Twenty-four battery cells stand in a plastic tub that rides over kerbs and tree roots. Something soft has to lie between them and the tub's floor.

- The cells weigh 1.1 kg together. They stand on flat steel strips that cover 70 x 109 mm.
- Ribs round the cells leave 79 x 118 mm free on the floor.
- The lid presses the cells down, and the pad has to give way and keep pushing back. Two ribs in the lid, 1.65 x 104 mm at their ends, press on a 1 mm sheet of solid EPDM on top of the cells. The squeeze is 0.2 mm, for sheet and pad together.
- Between the floor and the strips 1.5 mm of height is free, before the lid presses.
- The strips are live, so the pad must insulate.
- Quantity: 20,000 a year.

Solid EPDM does all three jobs: it springs back, insulates, and doesn't age much in a warm pack. A plain sheet is enough, cut on a steel-rule die, which costs little and needs no mould.

The pad is 76 x 112 mm. That is 3 mm more than the strips on each side and 1.5 mm at each end, so no live edge overhangs it. It also drops between the ribs with 1.5 and 3 mm to spare.

At 1.5 mm it fills the height, so the lid's squeeze reaches it. The lid's ribs bear on only some 340 mm² of the upper sheet, so that sheet gives most of the 0.2 mm. At a modulus of some 2.5 MPa, or up to three times that under so narrow a rib, this takes some 160 to 510 N. The pad carries the same force on a far larger area and gives 0.04 mm at most. Even at ten times their weight the cells press with only 108 N on some 6,300 mm² of strip, 0.017 MPa. The corners are rounded to 5 mm.

CAD program (CadQuery, mm):

```python
"""Cell pad."""

import cadquery as cq

CELL_Y = -6
CELL_PAD_T = 1.5

result = (
    cq.Workplane("XY")
    .center(0, CELL_Y)
    .rect(76, 112)
    .extrude(CELL_PAD_T)
    .edges("|Z")
    .fillet(5)
)
```
